Two parallel rails, 415 mm apart, form the frame of a carton gripper; that makes 3,000 a year. Along each, from the tool axis, a mounting plate sits on top with screws at −70, 10 and 90 mm. Two linear guides, 15 mm wide and 205 mm long, lie on top out to −415 and +535 mm, with M4 screws. Cylinder feet with M8 screws stand further in, and a valve block hangs below. A cross member closes the frame at −590 mm and another at +535 mm, each with two 13.5 mm holes per rail, one 45 mm above the other. At full opening a jaw loads each rail with 200 N and a tilting moment of 134 N·m, up to 410 mm from the nearest plate screw. Customers will want to shift fittings for other cartons.

Fittings that have to move call for slots rather than drilled holes, so the rail is a stock slotted profile in 6063-T6, 45 mm wide and 90 mm high, with 10 mm slots. It is sawn to 1,125 mm and anodised, and every fitting on top or below goes on slot nuts.

I stand it upright for stiffness. Its second moment is about 1.6 million mm⁴, so at 410 mm the load bends it by 200 × 410³ / (3 × 70,000 × 1.6 × 10⁶) = 0.04 mm, and the tilting moment adds 0.10 mm. The jaws do not notice that.

The section has two core holes, 45 mm apart, which match the cross members. Tapped M12, 30 mm deep, at both ends, they close the frame with no brackets, and they are the only machining after the saw.

The part in build123d (millimetres):

```python
"""Gripper rail. x runs along it from its end at -590 mm, so the tool axis is at x = 590; z points up from the middle of its height."""

import math
from typing import NamedTuple
from build123d import *

class Bore(NamedTuple):
    """A round seat, `depth` under the plane, cleared `over` above it; depth 0 only faces. A fit has a lead-in."""
    plane: Plane
    d: float
    depth: float = 0
    over: float = 0
    fit: bool = False


class Flat(NamedTuple):
    """A pad or window that is milled down to the plane, with the cutter's radius in its corners."""
    plane: Plane
    length: float
    width: float
    over: float = 4
    cutter: float = 50


class Taps(NamedTuple):
    """Tapped holes; `pitch` if it is fine, `drilled` if the core hole runs on."""
    plane: Plane
    points: list
    d: float
    depth: float
    pitch: float = 0
    drilled: float = 0


X = Vector(1, 0, 0)
Y = Vector(0, 1, 0)


def face(x, y, z, normal):
    """The plane through a point that looks along normal."""
    return Plane((x, y, z), Y if abs(normal.X) > 0.99 else X, normal)


def mirrored(half):
    """A closed outline from its half on one side of the first axis."""
    return half + [(p[0], -p[1], *p[2:]) for p in reversed(half) if p[1]]


def oblong(u0, u1, v0, v1, r=0):
    return [(u, v, r) for u, v in ((u0, v0), (u1, v0), (u1, v1), (u0, v1))]


PITCH = {3: 0.5, 4: 0.7, 5: 0.8, 6: 1, 8: 1.25, 10: 1.5, 12: 1.75, 16: 2, 20: 2.5}
LEAD = 0.8
POINT = 140
CENTRE = [(0, 0)]
PROFILE = 45
RAIL_FROM = -590
RAIL_TO = 535
SLOT_W, SLOT_LIP, SLOT_ROOM, SLOT_DEEP, CORE_D = 10, 4.5, 20, 13.5, 10.2
CORES = [(0, -PROFILE / 2), (0, PROFILE / 2)]


def outline(points, plane=Plane.XY):
    """A sketch through corners (u, v) or (u, v, radius)."""
    with BuildSketch(plane, mode=Mode.PRIVATE) as sketch:
        Polygon(*[p[:2] for p in points], align=None)
        for u, v, radius in (p for p in points if len(p) > 2 and p[2]):
            fillet(sketch.vertices().sort_by_distance((u, v, 0))[0], radius)
    return sketch.sketch


def turned(profile, plane=Plane.XY, mode=Mode.ADD):
    """Revolves corners (radius, height) about the plane's normal."""
    return revolve(outline(profile, Plane(plane.origin, plane.x_dir, -plane.y_dir)), Axis(plane.origin, plane.z_dir), mode=mode)


def slab(points, plane, height, draft=0, mode=Mode.ADD):
    return extrude(outline(points, plane), height, dir=plane.z_dir, taper=draft, mode=mode)


def on(plane, points=CENTRE):
    return [plane.location * Pos(u, v) for u, v in points]


def core_hole(taps):
    """Pitch of a tapped hole, and diameter and depth of its core hole."""
    pitch = taps.pitch or PITCH[taps.d]
    return pitch, {8: 6.8, 12: 10.2}.get(taps.d if not taps.pitch else 0, taps.d - pitch), taps.drilled or taps.depth + 2.5 * pitch


def point_of(d):
    return d / 2 / math.tan(math.radians(POINT / 2))


def section_of(cut):
    """The half section of what a round feature takes away."""
    r = cut.d / 2
    if isinstance(cut, Bore):
        mouth = [(r, -LEAD), (r + LEAD, 0)] if cut.fit else [(r, cut.over)]
        return [(0, -cut.depth), (r, -cut.depth), *mouth, (0, mouth[-1][1])]
    if isinstance(cut, Taps):
        _, core, deep = core_hole(cut)
        return [(0, -deep - point_of(core)), (core / 2, -deep), (core / 2, -cut.depth), (r, -cut.depth), (r, 2), (0, 2)]
    mouth = [(r, 0), (cut.head / 2, 0), (cut.head / 2, cut.over)] if cut.head else [(r, 0)]
    return [(0, -cut.depth - point_of(cut.d)), (r, -cut.depth), *mouth, (0, mouth[-1][1])]


def machine(*cuts):
    """Takes the machined features out of the part."""
    for cut in cuts:
        if isinstance(cut, Flat):
            slab(oblong(-cut.length / 2, cut.length / 2, -cut.width / 2, cut.width / 2, cut.cutter / 2), cut.plane, cut.over, mode=Mode.SUBTRACT)
            continue
        tool = turned(section_of(cut), mode=Mode.PRIVATE)
        with Locations(*on(cut.plane, getattr(cut, "points", CENTRE))):
            add(tool, mode=Mode.SUBTRACT)


def profile_section(cells):
    """A slotted profile 45 wide and one or two cells high, across x."""
    half, centres = PROFILE / 2, CORES if cells == 2 else CENTRE
    slot = mirrored([(half + 1, SLOT_W / 2), (half - SLOT_LIP, SLOT_W / 2), (half - SLOT_LIP, SLOT_ROOM / 2), (half - 10, SLOT_ROOM / 2), (half - SLOT_DEEP, 6)])
    with BuildSketch(face(0, 0, 0, X), mode=Mode.PRIVATE) as section:
        RectangleRounded(PROFILE, cells * PROFILE, 3)
        for _, v in centres:
            with Locations(*[Pos(0, v) * Rot(0, 0, a) for a in (0, 90, 180, 270) if v * math.sin(math.radians(a)) > -1]):
                Polygon(*slot, align=None, mode=Mode.SUBTRACT)
        with Locations(*centres):
            Circle(CORE_D / 2, mode=Mode.SUBTRACT)
        if cells == 2:
            RectangleRounded(37, 19, 3, mode=Mode.SUBTRACT)
    return section.sketch


def profile_bar(cells, length, *cuts):
    with BuildPart() as part:
        extrude(profile_section(cells), length)
        machine(*cuts)
    return part.part


RAIL_L = RAIL_TO - RAIL_FROM
RAIL_TAPS = [Taps(face(0, 0, 0, -X), CORES, 12, 30), Taps(face(RAIL_L, 0, 0, X), CORES, 12, 30)]

result = profile_bar(2, RAIL_L, *RAIL_TAPS)
```
